A springy 3 mm wire carries spare cutters under a steel seat. One end is screwed down; your part holds the other, and lets go when the plumber wants a tool.

Take the tapped M4 hole in the seat's flat underside as the datum, with y forward and z up. The wire runs sideways, along x, with its centre at y = -11, z = -27, and its free end reaches 11 mm past the hole. The seat ends at y = -16. The wire can be lifted and pushed rearward by hand, and must not jump out when the machine is wheeled over steps. It carries less than 5 N here.

It gets wet and muddy, and fingers work close to its edges. We need 2,000 a year.

A J-shaped hook, open at the top, holds the wire by its weight and spring and needs no moving part. It is a 12 mm wide strip of 1 mm stainless 304, laser cut, tumbled and bent round formers in a small hand-loaded press tool.

The foot lies flat on the seat with a 4.5 mm hole for the screw. The strip then folds down in front of the wire, curls under it and rises behind. The curl's inside radius is 1.6 mm, so the 3 mm wire drops in with 0.2 mm to spare.

The rear lip rises 5 mm above the curl. The wire has to lift 6.6 mm before it can leave, which a hand does easily but a jolt is unlikely to. The whole hook stays 2.4 mm inside the seat's rear edge, away from passing legs. The fold at the foot has an inside radius of 1 mm, equal to the thickness, so it won't crack.

Sharp edges and square corners can cut a finger, above all on the lip, where a hand lifts the wire out. So the blank's four corners are rounded to 3 mm, and the flat blanks are tumbled before bending until every edge is rounded by at least 0.2 mm. The lip keeps its full height over the middle 6 mm of its width, so the rounding doesn't let the wire out any sooner.

The model, in CadQuery:

```python
"""Rack clip.

The datum, the tapped hole in the seat's underside, is at x = 0, y = -113, z = 224 here.
"""

import cadquery as cq

M4_CLEAR = 4.5
SEAT_W = 228
SEAT_T = 4
RACK_D = 3
RACK_V = -124
RACK_W = 197
RACK_HOLE_V = -113
CLIP_T, CLIP_W = 1, 12
CORNER_R = 3  # of the flat blank, which is tumbled before bending to round every edge by 0.2 or more

r, top = RACK_D / 2 + 0.1, SEAT_W - SEAT_T
clip = (
    cq.Workplane("YZ")
    .moveTo(RACK_HOLE_V + 7, top - CLIP_T)
    .lineTo(RACK_V + r + 2 * CLIP_T, top - CLIP_T)
    .tangentArcPoint((-CLIP_T, -CLIP_T))
    .lineTo(RACK_V + r + CLIP_T, RACK_W + 0.1)
    .tangentArcPoint((-2 * (r + CLIP_T), 0))
    .vLine(5)
    .hLine(CLIP_T)
    .vLine(-5)
    .tangentArcPoint((2 * r, 0))
    .lineTo(RACK_V + r, top - 2 * CLIP_T)
    .tangentArcPoint((2 * CLIP_T, 2 * CLIP_T))
    .lineTo(RACK_HOLE_V + 7, top)
    .close()
    .extrude(CLIP_W / 2, both=True)
    .copyWorkplane(cq.Workplane("XY", origin=(0, 0, top)))
    .pushPoints([(0, RACK_HOLE_V)])
    .hole(M4_CLEAR, 2 * CLIP_T)
    .faces(">Y").edges("|Z").fillet(CORNER_R)  # foot
    .edges("|Y").edges("<Z").fillet(CORNER_R)  # lip
)

result = clip
```
